- A rounded cheek on the nose of a building-block robot, sweeping from its flank round toward the front.
- It hangs on one friction pin that stands out of an upright beam. Datum: the pin's axis, at the joint plane on the beam's face.
- Pin: 4.75 mm shank, ribs over 4.98, 5.8 mm collar, reaching 7.9 mm from the joint plane. Two lips of 5.3 mm at its tip must latch behind the hole.
- For other models it also needs a standard pin hole (4.9 mm) in its upper end. That hole's axis is upright, 16 mm behind the datum and 12 mm out. Its mouth is 12 mm above the datum.
- No load but handling.
- Bright metal look.
- 30,000 a year, left-hand version only.

A curved shell has to offer two holes that both lie on the block grid. The shell is 1.2 mm thick, with a flat strip at the rear and a 15.8 mm radius that turns toward the front.

Over the pin the curve stands 10.3 mm above the boss's foot, while a standard hole is 7.8 mm long. So the hole sits in a boss sunk 2.5 mm below the surface at its axis. Toward the front the curve falls away, and the boss's rim stands 2.1 mm forward of it. The open recess above the hole shows the pin's tip, whose lips latch in a counterbore at the hole's end. A solid lug carries the upper hole.

The lower end is cut on a slant. A window, 5.5 mm wide seen from the side, runs down from the boss and ends parallel to that cut, with a rib behind its rear edge. One pin leaves only friction against turning, which is enough for trim.

It is moulded in ABS with a slide for the end hole, and metallised. Inside the shell the boss narrows toward its foot by 0.7° a side, to leave the inner mould half. The same taper on its front, outside the shell, would lock in the outer mould half by 0.08 mm. So that outside face is drafted the other way, from 7.7 mm across at the rim to 7.9 mm at the foot.

The model, in build123d:

```python
"""Nose fairing A silver.

The origin is the middle of the upper hole's mouth; X runs to the front, Y down and Z outward.
The brief's datum, the pin's axis at the joint plane, is at (16, 12, -12).
"""

from functools import cache
from math import radians, sin, sqrt, tan
from build123d import *

PITCH = 8
BEAM = 7.8  # a beam is this wide and thick
HALF = BEAM / 2
HOLE = 4.9
SEAT, SEAT_DEPTH = 6.0, 0.9  # counterbore for a pin's collar or lip
SKIN = 1.2
DRAFT = 0.6
LAND = HALF - SEAT_DEPTH  # from a hole's middle to the floor of its counterbore
FAIRING_FLAT = 4
FAIRING_RADIUS = 15.8
BOSS_ACROSS, BOSS_ALONG, BOSS_DROP, BOSS_FLOOR = 16, 12, 8, 1.3  # the sunk pin boss, from the line of lugs
BASE_EDGE = ((0, PITCH / 2), (0, -1))  # an edge hole, and the way it opens


def outline(points, plane=Plane.XY):
    """A closed polygon on a plane."""
    area = sum(a[0] * b[1] - a[1] * b[0] for a, b in zip(points, [*points[1:], points[0]]))
    with BuildSketch(plane) as sketch:
        Polygon(*(points if area > 0 else points[::-1]), align=None)
    return sketch.sketch


def turned(profile):
    """A body of revolution about Z, from (radius, z) corners."""
    with BuildPart() as body:
        revolve(outline(profile, Plane.XZ), Axis.Z)
    return body.part


def pad(length, width, z0, z1, at=(0, 0), corner=0, draft=DRAFT):
    """A block that has its size at z0 and draws in toward z1."""
    with BuildPart() as block:
        with BuildSketch(Plane.XY.offset(z0)), Locations(at):
            RectangleRounded(length, width, corner) if corner else Rectangle(length, width)
        extrude(amount=abs(z1 - z0), taper=draft)
        if z1 < z0:
            mirror(about=Plane.XY.offset(z0), mode=Mode.REPLACE)
    return block.part


def post(diameter, z0, z1, at=(0, 0), draft=DRAFT):
    """A round boss that has its diameter at z0 and draws in toward z1."""
    return Pos(*at) * turned([(0, z0), (diameter / 2, z0), (diameter / 2 - abs(z1 - z0) * tan(radians(draft)), z1), (0, z1)])


@cache
def pin_hole(seats=2):
    """The standard pin hole along Z, counterbored at both ends or at +Z only."""
    mouth = [(HOLE / 2, LAND), (SEAT / 2, LAND), (SEAT / 2 + 0.05, PITCH / 2), (0, PITCH / 2)]
    far = [(r, -z) for r, z in mouth[::-1]] if seats == 2 else [(0, -LAND - 0.2), (HOLE / 2, -LAND - 0.2)]
    return turned(far + mouth)


def cut(tool, places):
    if places:
        with Locations(*places):
            add(tool, mode=Mode.SUBTRACT)


def facing(at, way):
    """A place whose Z axis points along way."""
    return Location(Plane(Vector(at), z_dir=Vector(way)))


def fairing_body(radius, y0, y1, inset=0):
    """All that lies under a fairing's face, or so far below it."""
    foot, r = HALF - radius, radius - inset
    with BuildPart() as body:
        with BuildSketch(Plane.XZ.offset(-y1)):
            with BuildLine():
                Polyline((FAIRING_FLAT, foot + r), (-HALF, foot + r), (-HALF, foot), (FAIRING_FLAT + r, foot))
                CenterArc((FAIRING_FLAT, foot), r, 0, 90)
            make_face()
        extrude(amount=y1 - y0)
    return body.part


def lug(at, way):
    """The block round an edge hole; it stops short, so that the pin's lip springs open behind it."""
    size = [BEAM - SEAT_DEPTH * abs(w) for w in way]
    return pad(*size, HALF - 0.6, -HALF, tuple(p + w * SEAT_DEPTH / 2 for p, w in zip(at, way)))


def fairing(radius, y0, y1, edges, bosses=(), tip=None, edge=()):
    """tip: the end of the straight edge and the point; edge: the curved edge, as (degrees round the curve, Y)."""
    foot = HALF - radius
    with BuildPart() as part:
        add(fairing_body(radius, y0, y1))
        add(fairing_body(radius, y0, y1, SKIN), mode=Mode.SUBTRACT)
        add(pad(4 * radius, y1 - y0, HALF, foot - 1, (0, (y0 + y1) / 2)), mode=Mode.INTERSECT)  # draft on its ends
        if tip:
            shoulder, (tip_x, tip_y) = tip
            extrude(outline([(-HALF - 1, shoulder - 1), (tip_x + 1, tip_y + 1), (-HALF - 1, tip_y + 1)]), amount=PITCH, both=True, mode=Mode.SUBTRACT)
            slant = Plane((FAIRING_FLAT, 0, foot), x_dir=(1, 0, -1), z_dir=(1, 0, 1))
            line = [((tip_x - FAIRING_FLAT - radius) / sqrt(2), tip_y), *[(radius * sin(radians(a - 45)), y) for a, y in edge]]
            extrude(outline([(line[0][0] - 2, y1 + 2), *line, (radius, line[-1][1]), (radius, y1 + 2)], slant), amount=2 * radius, mode=Mode.SUBTRACT)
        for at, way in edges:
            add(lug(at, way))
        for y in bosses:
            at = (BOSS_ACROSS, y)
            add(post(10.2, HALF, HALF - BOSS_DROP - BOSS_FLOOR, at) & fairing_body(radius, y0, y1))
            add(post(7.7, HALF - BOSS_DROP, -HALF - BOSS_DROP, at, 0.7))
            add(post(7.7, HALF - BOSS_DROP, -HALF - BOSS_DROP, at, -0.7) - fairing_body(radius, y0, y1, SKIN / 2))  # outside the shell it widens toward its foot, to leave the outer mould half
            add(post(7.9, HALF + 1, HALF - BOSS_DROP, at), mode=Mode.SUBTRACT)
        cut(pin_hole(), [(BOSS_ACROSS, y, -BOSS_DROP) for y in bosses])
        cut(pin_hole(1), [facing(at, way) for at, way in edges])
    return part.part


def nose_window():
    """It runs on from the boss's arch, and ends parallel to the fairing's slanted end."""
    left, right = BOSS_ACROSS - 3.7, BOSS_ACROSS + 3.7
    with BuildPart() as window:
        extrude(outline([(left, BOSS_ALONG), (right, BOSS_ALONG), (right, 33), (left, 28.6)], Plane.XY.offset(HALF - BOSS_DROP)), amount=BOSS_DROP + 1, taper=-DRAFT)
    return window.part


with BuildPart() as part:
    add(fairing(FAIRING_RADIUS, 0.1, 37, [BASE_EDGE], [BOSS_ALONG]))
    add(pad(1.6, 15, HALF, HALF - BOSS_DROP, (BOSS_ACROSS - 4.3, BOSS_ALONG + 9)) & fairing_body(FAIRING_RADIUS, 0, 37))  # a rib behind the window's edge
    extrude(outline([(-5, 22), (21, 37.5), (-5, 37.5)], Plane.XY.offset(-FAIRING_RADIUS)), amount=2 * FAIRING_RADIUS, mode=Mode.SUBTRACT)
    add(nose_window(), mode=Mode.SUBTRACT)

result = part.part
```
